This is the load-bearing member of a powered forearm, from elbow drive to wrist unit. The peak elbow torque is 12 N m.

Origin on the elbow axis; x runs along the forearm, leaning 11° inward from square to that axis; y points to its underside, z outward.

- Elbow hub: face at −2.5 mm on the elbow axis, 17.96 mm pilot, six M3 on a 32 mm circle. A fixed 4 mm stop pin at 28.5 mm radius passes that face by 3.5 mm and must allow 135°. With the elbow straight, the pin stands at 45° about the elbow axis, from x toward y; bending carries it on to 180°.
- Seats at z −5.5. Load cell, 20 mm wide: M3 at x 52 and 60, y −3.5 and 7.5; its free end, x 82 to 98, is reached from below and carries the forearm cradle, whose boss, 17 mm long and 20 mm wide, comes up to it. Wrist feet: M2.5 at x 223.9 and 231.9, y ±12.4; the wrist reader's lead comes up between them.
- Wrist motor: 22 mm across, x 176 to 236, axis at z 5.8.
- Board pillars, M2: (102.5, −8), (163.5, 10.5).
- Cover screws, M3: (70, 24.5), (171.5, −6), (171.5, 8).

Please plan for 150 a year.

I choose a channel milled from 7075-T6, because the load cell can lie between its ribs and the board just above them. The floor is 3 mm thick. Two ribs, 2.5 mm wide and 9.5 mm high, stand 30 mm apart. If they alone took the full 12 N m, each would carry 12,000 / 30.2 = 397 N on 24 mm², or 17 MPa.

One rib ends at x 174, because the wrist motor begins at 176 and would touch it. The other runs on to 216, just before the wrist's feet. Windows open the floor under the load cell's free end and under the board.

At the elbow the channel becomes solid and runs into a 66 mm disc, 3 mm thick. The disc is finished on an angle plate at 11°, so that it sits square to the elbow's axis. An arc slot in it, 4.4 mm wide, ends the swing on the stop pin. It runs right through the disc, because the pin reaches 3.5 mm past the face.

The part in build123d (millimetres):

```python
"""Forearm spine."""

import functools
import math
from types import SimpleNamespace
from build123d import *

ELBOW_RANGE = (0, 135)
FORE_L = 250
LINK_LEAN = 11  # the forearm link leans toward the arm
HEADS = {"ISO4762": {2: (3.8, 2, 1.5), 2.5: (4.5, 2.5, 2), 3: (5.5, 3, 2.5), 4: (7, 4, 3)},
         "ISO7380": {3: (5.7, 1.65, 2), 4: (7.6, 2.2, 2.5)},
         "ISO10642": {2.5: (5.6, 1.55, 1.5), 3: (6.72, 1.86, 2), 4: (8.96, 2.48, 2.5)},
         "TAPPING": {2.2: (4.2, 1.8, 1.3), 2.9: (5.5, 2.4, 1.8)}}
PITCH = {2: 0.4, 2.5: 0.45, 3: 0.5, 4: 0.7, 6: 1}
CLEAR = {2: 2.4, 2.5: 2.9, 3: 3.4, 4: 4.5}
LEAD_IN = 0.3
RING_LAND = 1.6
LIP_Z = 9.2
GEAR_TOP, GEAR_PILOT = 20.5, 2.5  # top of the circular spline; how far it stands in the motor housing
HUB_Z = -2.5
HUB_PILOT = 18
STACK_Z = 27.2
STOP_AT = 45
STOP_SLOT = 4.4
LINK_SCREWS = 6


def drive(**sizes):
    """One size of main drive, with the sizes that follow from its bearing and its gear set."""
    d = SimpleNamespace(**sizes)
    d.ring, d.clamp_pcd, d.motor_pcd, d.od = d.bore + 11, d.bore + 17, d.bore + 19, d.bore + 25
    d.opening, d.lip, d.cup_room = d.ring - 2 * RING_LAND, d.bore + 2 * RING_LAND, d.pitch + 2
    d.flex_z, d.seat_z, d.joint_z = GEAR_TOP - d.length, GEAR_TOP - d.spline, GEAR_TOP - GEAR_PILOT
    d.stack_top = STACK_Z + d.stack
    d.floor_z, d.spline_pcd, d.spigot, d.track = min(d.flex_z, LIP_Z), d.gear - 6, d.boss_pcd + 6.5, d.bore + 6
    return d


ELBOW_DRIVE = drive(bore=40, gear=50, pitch=35.6, length=11, spline=4.5, spline_n=6, boss=23, boss_pcd=17, boss_n=6, wave_pcd=17, wave_bore=11,
                    stack=8, gap=37, rotor=30, brake=26, brake_l=15, brake_pcd=20, link_pcd=32, stop_at=STOP_AT + 180, release_at=240)  # short strain wave set, size 14
CUFF_CELL = SimpleNamespace(size=(50, 20, 10), along=(4, 12, 38, 46), across=(-5.5, 5.5), window=17, wall=2.5, flat=False)
CELL_PAD = 16
LINK_SPINE_T, LINK_SPINE_Z, LINK_SPINE_Y, LINK_SPINE_R, LINK_ROOT_L = 3, -8.5, (-13.2, 19.5), 33, 36
LINK_RIB_W, LINK_RIB_TOP, LINK_RIB_ENDS, LINK_SCREW_SEAT = 2.5, 4, (174, 216), 6.5
LINK_WINDOW, LINK_FORK = ((108, 158), (-6, 12)), (226, 8.4)  # the wrist reader's lead passes the fork
LINK_BOSSES = [(70, 24.5), (171.5, -6), (171.5, 8)]
FORE_CELL = (48, 2)
FORE_BOARD_AT = (133, 2.5, 4.5)
FORE_HOLES = [(-30.5, -10.5), (30.5, 8)]
CHEEK_Z = 9.6
CARRIAGE_T = 4.5
FOOT_Y = 12.4
FOOT_SCREWS = (4, 12)
PLATE_SLOT = 4
LEANING = Rot(0, LINK_LEAN, 0)


def polar(r, angle):
    return r * math.cos(math.radians(angle)), r * math.sin(math.radians(angle))


def circle_of(pcd, count, start=0):
    return [polar(pcd / 2, start + 360 * k / count) for k in range(count)]


def facing(point, way):
    """A place at the point, with its z along the way."""
    return Location(Plane(tuple(point), z_dir=tuple(way)))


def tangents(circles):
    """The straight runs of a line laid round circles (x, y, r) in turn: to the left round r > 0, to the right round r < 0, through a corner at r = 0."""
    runs = []
    for (x0, y0, r0), (x1, y1, r1) in zip(circles, circles[1:]):
        heading = math.atan2(y1 - y0, x1 - x0) - math.asin((r1 - r0) / math.hypot(x1 - x0, y1 - y0))
        right = Vector(math.sin(heading), -math.cos(heading))
        runs.append((Vector(x0, y0) + right * r0, Vector(x1, y1) + right * r1))
    return runs


def laid_round(circles, closed=False):
    """That line as edges."""
    runs = tangents([*circles, circles[0]] if closed else circles)
    edges = []
    for k, (a, b) in enumerate(runs):
        edges.append(Edge.make_line(a, b))
        if closed or k + 1 < len(runs):
            c = runs[(k + 1) % len(runs)][0]
            if (c - b).length > 1e-6:
                edges.append(Edge.make_tangent_arc(b, (b - a).normalized(), c))
    return edges


def contour(circles, inset=0):
    """The face inside a closed line laid counterclockwise round the circles."""
    return Face(Wire(laid_round([(x, y, r - inset) for x, y, r in circles], True)))


def arc_slot(r, a0, a1, width):
    with BuildSketch() as slot:
        SlotArc(Edge.make_three_point_arc(*(polar(r, a) for a in (a0, (a0 + a1) / 2, a1))), width)
    return slot.face()


def raised(face, z0, z1):
    """The face drawn out from z0 to z1."""
    return Solid.extrude(Pos(0, 0, z0) * face, (0, 0, z1 - z0))


def slab(x, y, z):
    return Solid.make_box(x[1] - x[0], y[1] - y[0], z[1] - z[0], Plane((x[0], y[0], z[0])))


def rod(d, z0, z1, at=(0, 0)):
    return Solid.make_cylinder(d / 2, z1 - z0, Plane((*at, z0)))


def broken(profile):
    """A turned profile of (diameter, z) corners; a third number breaks that corner."""
    points = []
    for before, (d, z, *edge), after in zip([profile[-1], *profile], profile, [*profile[1:], profile[0]]):
        for other in (before, after) if edge else ():
            step = edge[0] / math.hypot((other[0] - d) / 2, other[1] - z)
            points.append((d + (other[0] - d) * step, z + (other[1] - z) * step))
        points += [] if edge else [(d, z)]
    return points


def turned(profile):
    """The solid of revolution of that profile."""
    return Solid.revolve(Face(Wire.make_polygon([(d / 2, 0, z) for d, z in broken(profile)])), 360, Axis.Z)


def hole(at, way, d, depth, tap=0, sink=0, ream=False):
    """A drilled hole from the point along the way. tap: the length of its thread; sink: the screw that its countersink takes. Reamed holes have a lead-in."""
    mouth = HEADS["ISO10642"][sink][0] if sink else (d + 2 * LEAD_IN) * ream
    return SimpleNamespace(at=Vector(at), way=Vector(way).normalized(), d=d, depth=depth, tap=tap, sink=mouth, ream=ream)


def tapped(at, way, d, length, through=False):
    """A tapped hole; a blind one is drilled four pitches deeper."""
    return hole(at, way, d, length + (0 if through else 4 * PITCH[d]), tap=length)


def panel(x, y, r):
    """A rectangle with round corners."""
    return contour([(x[0] + r, y[0] + r, r), (x[1] - r, y[0] + r, r), (x[1] - r, y[1] - r, r), (x[0] + r, y[1] - r, r)])


def drilled(holes):
    """The room that those holes take; threads stand at their major diameter."""
    rooms = []
    for h in holes:
        core = h.d - PITCH[h.d] if 0 < h.tap < h.depth else h.d
        mouth = [(h.sink, 0), (h.d, (h.sink - h.d) / 2)] if h.sink else [(h.d, 0)]
        step = [(h.d, h.tap), (core, h.tap)] if core < h.d else []
        rooms.append(facing(h.at, h.way) * turned([(0, 0), *mouth, *step, (core, h.depth), (0, h.depth)]))
    return rooms


DOWN, OUT = (0, 0, -1), (0, 0, 1)


def cell_points(cell, end, at=(0, 0)):
    """The screw holes in the first (0) or second (1) end of a load cell that lies at that place."""
    return [(at[0] + x, at[1] + y) for x in cell.along[2 * end:2 * end + 2] for y in cell.across]


def link_points(d):
    return circle_of(d.link_pcd, LINK_SCREWS)


def every(holes):
    return [h for group in vars(holes).values() for h in group]


def cell_window(length):
    """The opening round the free end of the forearm's load cell, and the cradle's boss."""
    end, half = FORE_CELL[0] + CUFF_CELL.size[0], CUFF_CELL.size[1] / 2 + 1
    return panel((end - length, end + 2), (FORE_CELL[1] - half, FORE_CELL[1] + half), 2.2)


LINK_SPINE_TOP, LINK_SPINE_END, LINK_HUB_Z = LINK_SPINE_Z + LINK_SPINE_T, FORE_L - CHEEK_Z - CARRIAGE_T - 0.4, HUB_Z - LINK_SPINE_T
STOP_SWEEP = (STOP_AT + ELBOW_RANGE[0], STOP_AT + ELBOW_RANGE[1])
FORE_POINTS = [(FORE_BOARD_AT[0] + x, FORE_BOARD_AT[1] + y) for x, y in FORE_HOLES]
FOOT_Z = [-CHEEK_Z - CARRIAGE_T - z for z in FOOT_SCREWS]
WEB_HOLES = SimpleNamespace(
    shell=[hole((*at, LINK_SPINE_Z), OUT, CLEAR[3], LINK_SPINE_T) for at in LINK_BOSSES],
    cell=[hole((*at, LINK_SPINE_Z), OUT, CLEAR[3], LINK_SPINE_T, sink=3) for at in cell_points(CUFF_CELL, 0, FORE_CELL)],
    foot=[hole((FORE_L + z, y, LINK_SPINE_Z), OUT, CLEAR[2.5], LINK_SPINE_T, sink=2.5) for z in FOOT_Z for y in (-FOOT_Y, FOOT_Y)],
    board=[tapped((*at, LINK_SPINE_TOP), DOWN, 2, LINK_SPINE_T, True) for at in FORE_POINTS])
LINK_HUB_HOLES = SimpleNamespace(screw=[hole((*at, LINK_HUB_Z), OUT, CLEAR[3], LINK_SPINE_T) for at in link_points(ELBOW_DRIVE)], pilot=[hole((0, 0, HUB_Z), DOWN, HUB_PILOT, 10, ream=True)])


@functools.cache
def link_channel():
    (y0, y1), (ear_x, ear_y), end, foot = LINK_SPINE_Y, LINK_BOSSES[0], LINK_SPINE_END, -FOOT_Y - 3.2
    floor = contour([(0, y0, 0), (end - 26, y0 - 7, -7), (end - 16, foot + 2, 2), (end, foot, 0), (end, y1, 0), (ear_x + 13, y1 + 7, -7), (ear_x, ear_y, 5), (ear_x - 13, y1 + 7, -7), (0, y1, 0)])
    with BuildPart() as channel:
        add(slab((0, LINK_RIB_ENDS[1]), LINK_SPINE_Y, (LINK_SPINE_TOP, LINK_RIB_TOP)))
        add([raised(panel((LINK_ROOT_L, 300), (y0 + LINK_RIB_W, y1 - LINK_RIB_W), 6.5), LINK_SPINE_TOP, 10), slab((LINK_RIB_ENDS[0], 300), (-30, 0), (LINK_SPINE_TOP, 10))], mode=Mode.SUBTRACT)
        add(raised(floor, LINK_SPINE_Z, LINK_SPINE_TOP))
        openings = [cell_window(CUFF_CELL.size[0] - CELL_PAD - 2), panel(*LINK_WINDOW, 6.5), panel((LINK_FORK[0], 300), (-LINK_FORK[1], LINK_FORK[1]), 2.2)]
        add([*(raised(face, LINK_SPINE_Z, LINK_SPINE_TOP) for face in openings), *drilled(every(WEB_HOLES))], mode=Mode.SUBTRACT)
    return channel.part


def link_hub():
    """Square to the elbow's axis, with the slot that ends the elbow's swing."""
    return [rod(2 * LINK_SPINE_R, LINK_HUB_Z, HUB_Z), raised(arc_slot(ELBOW_DRIVE.clamp_pcd / 2, *STOP_SWEEP, STOP_SLOT), HUB_Z - PLATE_SLOT, HUB_Z)]


@functools.cache
def make_forearm_spine():
    hub, slot = link_hub()
    with BuildPart() as spine:
        add(link_channel())
        with Locations(LEANING.inverse()):
            add([slab((-10, 60), (-40, 40), (HUB_Z, 20)), slab((-10, 0), (-40, 40), (-20, 20))], mode=Mode.SUBTRACT)
            add(hub)
            add([slot, *(rod(LINK_SCREW_SEAT, -20, LINK_HUB_Z, at) for at in link_points(ELBOW_DRIVE))], mode=Mode.SUBTRACT)
            add(drilled(every(LINK_HUB_HOLES)), mode=Mode.SUBTRACT)
    return spine.part


result = make_forearm_spine()
```
